A terminal block is held down by an M3 screw through a plastic boss at each end, and a clear cover clips over its barriers. The cover can be lifted off, but at present it can also slide off endways. Design a part that goes under the screw's head and spring washer, protects the plastic from them and stops the cover sliding.

Measure from the screw's axis and the boss's top.

- Boss: 7.4 mm in diameter. It stands on an ear 18 mm wide, whose surface is 7 mm down.
- Block's end barrier: its face is about 6.1 mm from the axis, and it rises 6.5 mm.
- Behind that barrier, 10 mm from the axis, begins the head of a terminal screw at up to 550 V. The M3 screw goes into an earthed plate, so metal under its head is earthed too.
- Cover: its end is 6.3 mm from the axis, and its top is at most 7.8 mm up.
- On the side away from the cover, another screw's washer begins 4.5 mm from the axis.

The only load besides the screw is a hand pushing the cover along. It works in a dry cabinet at 40 °C. There are four per transformer, so 8,000 a year.

The screw already holds something at the right place, so the stop can be a tab on the piece under its head. That piece is 1.2 mm DC01 steel, zinc plated. The spring washer then bites on steel and not on the boss.

The tab stands 5.9 mm from the axis, 0.4 mm from the cover's end, and rises 9.5 mm, above the cover's top. The cover cannot slide past it but still lifts straight off. The tab is also 9.5 mm wide and only about 0.2 mm from the end barrier, so it meets the barrier before the cap can turn far with the screw.

Two splayed legs come down over the boss. They end 6.6 mm below its top, 0.4 mm short of the ear, so the screw's force goes into the boss alone. The cap reaches 4 mm on the outer side, clear of the next washer.

The steel is earthed, so the barrier must part it from the live terminal screw. Over the barrier's top there are 7.7 mm of air and 8.7 mm of creepage to the tab. In a dry cabinet 600 V needs about 5.5 mm and 6.3 mm.

A progressive die pierces the 3.4 mm hole and makes all the bends in one run, which suits 8,000 small parts a year.

CAD program (FreeCAD, mm):

```python
"""End cap. A saddle over the block's ear, with a tab toward -x that keeps the cover from sliding off."""

import FreeCAD as App
import Part
from FreeCAD import Vector
from math import cos, radians, sin

M3_CLEAR = 3.4
CAP_T, CAP_R, CAP_W, CAP_TOP, CAP_LEG, CAP_ANGLE = 1.2, 0.6, 8, 11, 6.8, 75
STOP_X, STOP_W, STOP_H, STOP_CHAMFER = 5.9, 9.5, 9.5, 1


def edges_at(shape, *points):
    """Edges with their middle at one of the points."""
    return [e for e in shape.Edges if any((e.CenterOfMass - Vector(*p)).Length < 0.001 for p in points)]


def prism(section, width):
    """Section of (y, z) points, extruded along x to both sides of the YZ plane."""
    points = [Vector(-width / 2, y, z) for y, z in section]
    return Part.Face(Part.makePolygon(points + points[:1])).extrude(Vector(width, 0, 0))


def angle(leg, flange, width, t, radius):
    """Sheet bent square: heel on the x axis, leg up, flange toward -y."""
    bent = prism([(0, 0), (0, leg), (-t, leg), (-t, t), (-flange, t), (-flange, 0)], width)
    bent = bent.makeFillet(radius, edges_at(bent, (0, -t, t)))
    return bent.makeFillet(radius + t, edges_at(bent, (0, 0, 0)))


x, z = CAP_TOP / 2 + CAP_LEG * cos(radians(CAP_ANGLE)), -CAP_LEG * sin(radians(CAP_ANGLE))
dx, dz = CAP_T * sin(radians(CAP_ANGLE)), CAP_T * cos(radians(CAP_ANGLE))
heel = CAP_TOP / 2 + CAP_T * (CAP_T - dz) / dx

half = [(CAP_TOP / 2, 0), (x, z), (x + dx, z + dz), (heel, CAP_T)]
cap = prism(half + [(-py, pz) for py, pz in reversed(half)], CAP_W)
cap = cap.makeFillet(CAP_R, edges_at(cap, (0, CAP_TOP / 2, 0), (0, -CAP_TOP / 2, 0)))
cap = cap.makeFillet(CAP_R + CAP_T, edges_at(cap, (0, heel, CAP_T), (0, -heel, CAP_T)))

place = App.Placement(Vector(-STOP_X, 0, 0), App.Rotation(Vector(0, 0, 1), 90))
stop = angle(STOP_H, STOP_X, STOP_W, CAP_T, CAP_R).transformed(place.toMatrix())
cap = cap.fuse(stop).removeSplitter()

stop_mid = -STOP_X + CAP_T / 2
cap = cap.makeChamfer(
    STOP_CHAMFER, edges_at(cap, (stop_mid, STOP_W / 2, STOP_H), (stop_mid, -STOP_W / 2, STOP_H))
)
cap = cap.cut(Part.makeCylinder(M3_CLEAR / 2, CAP_T + 2, Vector(0, 0, -1)))

result = cap
Part.show(result)
```
